Inside the side skin of a guided vehicle, a drive wheel turns close to cables and frame tubes. A guard has to close off the space around the wheel, ahead, above and behind. The frame carries its loads without the guard.

Datum: the wheel's axle line for lengths, the floor for heights, the skin's inner face for depth.
- Wheel: 200 mm diameter, centre 100 mm up, moving 12 mm up and down. It reaches 48 mm inward from the skin.
- Frame tubes, 30 mm square, end 125 mm ahead of and behind the axle, 32 to 62 mm up. Their outer faces lie 1 mm in from the skin.
- Another tube passes above, its underside 230 mm up.
- The guard stays fixed to all three tubes and may not touch the skin.
- The skin's wheel opening is 230 mm wide, with its crown 218 mm up. The guard should stay hidden behind its edge.
- Two per vehicle, 120 a year.

Since the guard carries no frame load, 2 mm DC01 is enough. One laser-cut strip, folded four times by 45°, follows the wheel closely without rolling a curve.

The legs' outer faces are 250 mm apart, so they meet the tube ends, and they reach down to 32 mm, the tubes' underside. The flat top lies at 230 mm against the tube above. Two sloping facets cut off the corners by 60 mm.

Clearance to the wheel is 23 mm at the legs and 28 mm at the top. With the wheel 12 mm up, 16 mm remains. The inner faces lie 123 mm from the axle and 228 mm up, both outside the edge of the skin's opening, so the guard stays out of sight.

The strip is 48 mm wide. Set flush with the tubes' outer faces, it runs from 1 to 49 mm inside the skin, which covers the wheel's full depth and leaves the skin free.

The part in CadQuery (millimetres):

```python
"""Wheel guard. x = 0 is the axle line and z = 0 the floor; y = 0 is the middle of the strip's width, 25 mm inside the skin's inner face."""

import cadquery as cq

SHEET, BEND_R = 2, 2
TUBE = 30
SILL_Z = 47
GUARD_X, GUARD_Z, GUARD_CORNER, GUARD_W = 125, 230, 60, 48

foot, shoulder, crown = SILL_Z - TUBE / 2, GUARD_Z - GUARD_CORNER, GUARD_X - GUARD_CORNER
guard = (
    cq.Workplane("XZ")
    .polyline([(GUARD_X, foot), (GUARD_X, shoulder), (crown, GUARD_Z), (-crown, GUARD_Z), (-GUARD_X, shoulder), (-GUARD_X, foot)])
    .close()
    .extrude(GUARD_W / 2, both=True)
    .edges("|Y and (not <Z)")
    .fillet(BEND_R + SHEET)
    .faces("<Z or |Y")
    .shell(-SHEET)
)

result = guard
```
